- The load-bearing side wall of a satellite body, under a thin inner skin. Each body has a left and a right wall, with the front at opposite ends.
- Coordinates: x from mid-length, z from the mouth of the telescope's barrel, 86 mm below the deck's underside.
- M4 screws into the deck (z 91) and top rail (z 451) at x ±60, ±140, ±220; into the end panels at x ±273, z 121, 196, 271, 346, 421; into an inner rail at x 0, ±140, ±245, z 245.
- 5 mm dowels at x ±273, their ends chamfered 0.5 mm, reach 5 mm into the wall: z 101 and 441 from the front panel, z 233 from the rear. Up to 2.8 kN each at launch.
- Wing drive: 48 mm boss at (0, 420), four M3 screws at ±21, ±21.
- Two 16 mm studs pass at (±168, 267); their posts stand on the outer face with 22 mm shoulders.
- A bracket takes two M3 screws at (±20, 160).
- 100 a year.

The frame carries the launch shear, so the dowels set its thickness. In 5 mm plate, less a 0.4 mm lead-in and the dowel's 0.5 mm chamfer, 2.8 kN on a 5 mm dowel presses with 2800 / (5 × 4.1) = 137 MPa, half the yield of 6061-T6. That holds for the round hole. On a slot's flat side the dowel touches along a line, and dents the metal until the pressure falls to about three times the 276 MPa yield. The contact is then 2800 / (4.1 × 3 × 276) = 0.8 mm wide and the dent 0.8² / (4 × 5) = 0.03 mm deep: the slots carry the load, but with that much more play. The same 5 mm takes M4 countersinks 2.2 mm deep.

Fifteen windows are laser cut between the load points, with 3 mm corners. Metal stays round the drive's screws, the bracket and the studs. Where a pad bites into a window, a crack could start from a sharp inner corner at launch, so these corners are rounded to 3 mm too. Round pads at the drive and the studs would save 9 g, but leave narrow wedges, and at the studs 2.3 mm of edge where the radius needs 3; there the windows stop short with straight sides.

Three dowels in three tight holes would fight over tolerance. The one at z 101 gets a round hole, the one at z 441 an upright slot and the rear one a level slot, each slot with 1 mm of travel either way. A laser can't hold the 5.02 mm that the dowels need, so the round holes are reamed and the slots milled after it. All three features are repeated at both ends, so the same frame serves left and right.

CAD program (build123d, mm):

```python
"""Side frame, drawn flat: y is the brief's z, and z runs through the plate, from the inner face at 0 to the outer face at 5."""

from build123d import *

PANEL = 10
FRAME = 5
END_X = 268
BASE_Z = 86
RAIL_TOP = 456
SIDE_X, SIDE_Z, SIDE_TAB = 281, (84, 458), (10, 12)
SIDE_WINDOWS = [  # x from, to, z from, to; they stay 36 from the drive's axis and 14 from a stud's
    (-260, -150, 311, 444), (-130, -40, 311, 444), (36, 132, 394, 444), (-20, 132, 311, 378), (152, 186, 311, 444), (205, 262, 311, 444),
    (-252, -182, 254, 293), (-252, -150, 105, 236), (-130, -80, 105, 293), (-60, -10, 105, 293), (10, 154, 254, 293), (182, 262, 254, 293),
    (10, 61, 105, 236), (80, 122, 105, 236), (142, 262, 105, 236)]
SIDE_PADS = [(-52, -4, 300, 326), (-52, -30, 300, 352), (20, 36, 300, 326)]
WINDOW_R = 3
EDGE_X = (-220, -140, -60, 60, 140, 220)
EDGE_Z = (121, 196, 271, 346, 421)
SHEAR_PIN = (5, 16)
SHEAR_SLOT = 2
FRONT_PIN_Z, REAR_PIN_Z, SIDE_SLOT_TURNS = (101, 441), 233, (90, 0)  # each side hangs on the front panel by a hole and a slot, and holds the rear panel by a slot
SEAT_Z = 160
SEAT = (56, 30, 6)
SEAT_SCREW = 20
TIE_X = 168
TIE_Z = 267
TIE_STUD = 16
TIE_RAIL_X = (-245, -140, 0, 140, 245)
TIE_RAIL_Z = 245
AXIS_Z = 420
BOSS_D = 48
DRIVE_HOLES = 21
CLEAR = {2: 2.4, 2.5: 2.9, 3: 3.4, 4: 4.5, 5: 5.5}
SUNK = 2.24
LEAD_IN = 0.4
PRESS = 0.02
CUT = Mode.SUBTRACT
DOWN = (Align.CENTER, Align.CENTER, Align.MAX)
MIDDLE = [(0, 0)]


def corners(a, b, at=(0, 0)):
    return [(at[0] + i * a, at[1] + j * b) for i, j in ((-1, -1), (1, -1), (1, 1), (-1, 1))]


def above(z, points=MIDDLE):
    return [Pos(x, y, z) for x, y in points]


def below(z, points=MIDDLE):
    return [Pos(x, y, z) * Rot(180, 0, 0) for x, y in points]


def bore(d, depth, spots):
    with Locations(*spots):
        Cylinder(d / 2, depth, align=DOWN, mode=CUT)


def lead_in(d, spots, size=LEAD_IN):
    with Locations(*spots):
        Cone(d / 2 - 0.1, d / 2 + size, size + 0.1, align=DOWN, mode=CUT)


def countersunk(d, depth, spots):
    bore(CLEAR[d], depth, spots)
    lead_in(CLEAR[d], spots, (SUNK * d - CLEAR[d]) / 2)


def shear_hole(spots, depth, travel=0, dowel=SHEAR_PIN[0]):
    """Slides over a shear dowel; with travel it is a slot along the spot's x."""
    d = dowel + PRESS
    for at in spots:
        ends = [at * Pos(x, 0, 0) for x in sorted({-travel / 2, travel / 2})]
        bore(d, depth, ends)
        lead_in(d, ends)
        if travel:
            with BuildSketch(Plane(at * Plane.YZ.location)) as section:
                outline([(s * y, z) for s in (1, -1) for y, z in ((d / 2, -depth), (d / 2, -LEAD_IN), (d / 2 + LEAD_IN, 0))[::s]])
            extrude(section.sketch, travel / 2, both=True, mode=CUT)


def window(x0, x1, y0, y1, radius=0, mode=Mode.ADD):
    with Locations(((x0 + x1) / 2, (y0 + y1) / 2)):
        RectangleRounded(x1 - x0, y1 - y0, radius, mode=mode) if radius else Rectangle(x1 - x0, y1 - y0, mode=mode)


def circles(d, points=MIDDLE, mode=Mode.ADD):
    with Locations(*points):
        Circle(d / 2, mode=mode)


def outline(points, mode=Mode.ADD):
    face = Face(Wire.make_polygon([Vector(p) for p in points]))
    add(face if face.normal_at().Z > 0 else -face, mode=mode)


def round_corners(sketch, radius, where=lambda v: True):
    """Fillets the true corners of a sketch."""
    edges = sketch.edges()
    ways = lambda v: [e.tangent_at(t) for e in edges for t in (0, 1) if (e.position_at(t) - Vector(v)).length < 1e-4]
    fillet([v for v in sketch.vertices() if where(v) and len(w := ways(v)) == 2 and abs(w[0].dot(w[1])) < 0.999], radius)


SIDE_SCREWS = [(x, z) for x in EDGE_X for z in (BASE_Z + PANEL / 2, RAIL_TOP - PANEL / 2)] + [(s * (END_X + PANEL / 2), z) for s in (-1, 1) for z in EDGE_Z]
SIDE_PINS = [[(s * (END_X + PANEL / 2), z) for s in (-1, 1)] for z in (*FRONT_PIN_Z, REAR_PIN_Z)]  # at both ends, since one frame serves both sides
DRIVE_SCREWS = corners(DRIVE_HOLES, DRIVE_HOLES, (0, AXIS_Z))
SEAT_SCREWS = [(-SEAT_SCREW, 0), (SEAT_SCREW, 0)]
TIE_POINTS, TIE_SCREWS = [(-TIE_X, TIE_Z), (TIE_X, TIE_Z)], [(x, TIE_RAIL_Z) for x in TIE_RAIL_X]


def side_outline():
    window(-SIDE_X, SIDE_X, *SIDE_Z, 2)
    window(-SIDE_X - SIDE_TAB[0], -SIDE_X + SIDE_TAB[0], SIDE_Z[1] - SIDE_TAB[1], SIDE_Z[1], 2)


def side_holes():
    circles(BOSS_D + 0.4, [(0, AXIS_Z)], CUT)
    circles(TIE_STUD + 0.4, TIE_POINTS, CUT)


with BuildSketch() as windows:
    for size in SIDE_WINDOWS:
        window(*size, WINDOW_R)
    for size in SIDE_PADS:
        window(*size, WINDOW_R, CUT)
    window(-SEAT[0] / 2, SEAT[0] / 2, SEAT_Z - SEAT[1] / 2, SEAT_Z + SEAT[1] / 2, 12, CUT)
    round_corners(windows, WINDOW_R)  # those that the pads leave sharp
with BuildPart() as frame:
    with BuildSketch():
        side_outline()
        add(windows.sketch, mode=CUT)
        side_holes()
    extrude(amount=FRAME)
    countersunk(4, FRAME, above(FRAME, SIDE_SCREWS + TIE_SCREWS))
    countersunk(3, FRAME, above(FRAME, DRIVE_SCREWS))
    for points, travel, turn in zip(SIDE_PINS, (0, SHEAR_SLOT, SHEAR_SLOT), (0, *SIDE_SLOT_TURNS)):
        shear_hole([at * Rot(0, 0, turn) for at in below(0, points)], FRAME, travel)
    bore(3, FRAME, above(FRAME, [(x, SEAT_Z) for x, _ in SEAT_SCREWS]))

result = frame.part
```
